The skid of a 1.3 tonne generator set has a recess along each side. Near each corner it needs a stiffener that also serves as a tie-down point on a lorry.

- The recess is 50 mm deep from the rail's upright web. It runs from the top of the rail's sole, 4.8 mm above the ground, to the underside of the rail's upper band at 205 mm.
- The rail's inside bends have a radius of about 5 mm.
- Nothing may stand out of the recess.
- A lashing hook must enter an opening of at least 25 x 60 mm, with its long side upright.
- The strap pulls down toward the lorry's deck with 5 kN.
- Outdoors, with rain and road dirt that must not collect.
- 1,600 a year.

The plate fills the recess from sole to band, so one welded piece props the band and takes the strap. It is 48 mm wide, 2 mm inside the recess. S235 of 7.94 mm welds to the rail and is laser-cut flat, with no fold.

The hook goes into an upright slot, 28 x 70 mm. That leaves 10 mm of steel on each side: 5,000 / (20 x 7.94) = 31 MPa. The hook bears on the slot's lower end, where a 24 mm bridge separates it from a round hole. As a beam across the slot's width, built in at both ends, the bridge sees about 23 MPa. There is a 26 mm hole above the slot and one below it.

Both corners at the web are cut off by 22 mm. They clear the rail's bends, and let water and dirt run through instead of sitting behind the plate.

The part in FreeCAD (millimetres):

```python
"""Gusset. Stiffens the rail's recess; its slot takes a lashing hook."""

import FreeCAD as App
import Part
from FreeCAD import Vector

PLATE = 4.76
THICK = 7.94
WIDTH = 980
SIDE_X = WIDTH / 2
BAND_Z = 205
WEB_X = 440
GUSSET_SLOT = (28, 70)
GUSSET_EYE = 72
GUSSET_EYE_D = 26
Y = Vector(0, 1, 0)


def outline(*corners):
    """A polygon in the XZ plane."""
    points = [Vector(x, 0, z) for x, z in corners]
    return Part.Face(Part.makePolygon(points + points[:1]))


def slab(face, thick):
    """Extrudes a face in the XZ plane along y, half the thickness each way."""
    return face.translated(Y * (-thick / 2)).extrude(Y * thick)


def slot(x, z, width, length):
    """An upright slot in the XZ plane, centred on x, z."""
    r = width / 2
    h = length / 2 - r
    a, b = Vector(x - r, 0, z - h), Vector(x + r, 0, z - h)
    c, d = Vector(x + r, 0, z + h), Vector(x - r, 0, z + h)
    return Part.Face(Part.Wire([
        Part.Arc(a, Vector(x, 0, z - h - r), b).toShape(),
        Part.LineSegment(b, c).toShape(),
        Part.Arc(c, Vector(x, 0, z + h + r), d).toShape(),
        Part.LineSegment(d, a).toShape(),
    ]))


out, snipe = SIDE_X - WEB_X - 2, 22
plate = slab(outline((0, PLATE + snipe), (snipe, PLATE), (out, PLATE), (out, BAND_Z), (snipe, BAND_Z), (0, BAND_Z - snipe)), THICK)

mid_x, mid_z = out / 2, (BAND_Z + PLATE) / 2
holes = [slab(slot(mid_x, mid_z, *GUSSET_SLOT), 2 * THICK)]
for dz in (-GUSSET_EYE, GUSSET_EYE):
    holes.append(Part.makeCylinder(GUSSET_EYE_D / 2, 2 * THICK, Vector(mid_x, -THICK, mid_z + dz), Y))

result = plate.cut(holes)
Part.show(result)
```
